A small metal housing holds 25 Gb/s electronics. Its two nickel-plated shells meet at a flat seam that would leak radio noise, and this part closes the seam electrically.

- It lies in a groove 0.9 mm wide and 0.53 mm deep, and the other shell's flat wall, 0.7 mm wide or more, closes over its middle, level with the groove's top. Only halfway along the crossing at the rear is that wall open, 3.6 mm wide, where the optical fibres pass above the gasket.
- The groove's middle line is an open U. With x from the housing's tip, it runs from x = 10.6 at y = ±8.05 mm, slants in between x = 29.45 and 30.6 to y = ±6.9, and crosses at x = 47. Its corners have a 1.2 mm radius.
- Only two M1.6 screws and two hooks close the shells, so it must yield easily.
- Groove depth may vary by 0.06 mm.
- 0 to 70 °C, indoors; no water to keep out.
- 200,000 a year.

The seam needs contact all along the wall, from a part soft enough for two small screws. In the fibres' opening the gasket lies unpressed and closes nothing. A soft silicone filled with nickel-graphite conducts and springs back.

The section is round, 0.7 mm across. In a groove 0.53 deep it is squeezed by 0.17 mm, about a quarter, and if the groove comes out 0.06 too deep, 0.11 mm is left. A round cord also starts on a narrow line of contact, so it yields more easily than a square one. Its area is 0.38 mm² against the groove's 0.48 mm², so the rubber has somewhere to go and the shells can still meet.

It is pressed to the U's shape between two mould halves that part at mid-height. That way it drops into the groove without being bent round the corners by hand.

The part in FreeCAD (millimetres):

```python
"""Seam gasket. Drawn free; the top shell's wall squeezes it by a quarter."""

import math

import FreeCAD as App
import Part
from FreeCAD import Vector

gap = 0.1
bulkhead_x = 9.4
bulkhead_t = 1.2
pocket_y = 7.55
skirt_y = 8.5
cross_wall = 1.6
gasket_d, gasket_groove, gasket_r = 0.7, (0.9, 0.53), 1.2
waist_x = 29
tail_half = 6.1
board_end = 46
bulkhead_end = bulkhead_x + bulkhead_t
room_end = board_end + 2 * gap


def mirrored(points):
    return [(x, -y) for x, y in points] + points[::-1]


def along_seam():
    """The gasket's middle line: down both sides, and across behind the board."""
    front_y, rear_y = skirt_y - gasket_groove[0] / 2, (tail_half + gap + pocket_y) / 2
    side = [(bulkhead_end, front_y), (waist_x + 0.45, front_y), (waist_x + 0.45 + front_y - rear_y, rear_y), (room_end + cross_wall / 2, rear_y)]
    return mirrored(side)


def rounded_path(points, radius):
    """An open wire through the points, its corners rounded."""
    edges = []
    start = points[0]
    for before, corner, after in zip(points, points[1:], points[2:]):
        u = (before - corner).normalize()
        v = (after - corner).normalize()
        half = u.getAngle(v) / 2
        setback = radius / math.tan(half)
        arc_start = corner + u * setback
        arc_middle = corner + (u + v).normalize() * (radius / math.sin(half) - radius)
        arc_end = corner + v * setback
        edges.append(Part.LineSegment(start, arc_start).toShape())
        edges.append(Part.Arc(arc_start, arc_middle, arc_end).toShape())
        start = arc_end
    edges.append(Part.LineSegment(start, points[-1]).toShape())
    return Part.Wire(edges)


seam = [Vector(x, y, 0) for x, y in along_seam()]
path = rounded_path(seam, gasket_r)
profile = Part.Wire(Part.makeCircle(gasket_d / 2, seam[0], Vector(1, 0, 0)))
gasket = path.makePipeShell([profile], True, False, 1)

result = gasket
Part.show(result)
```
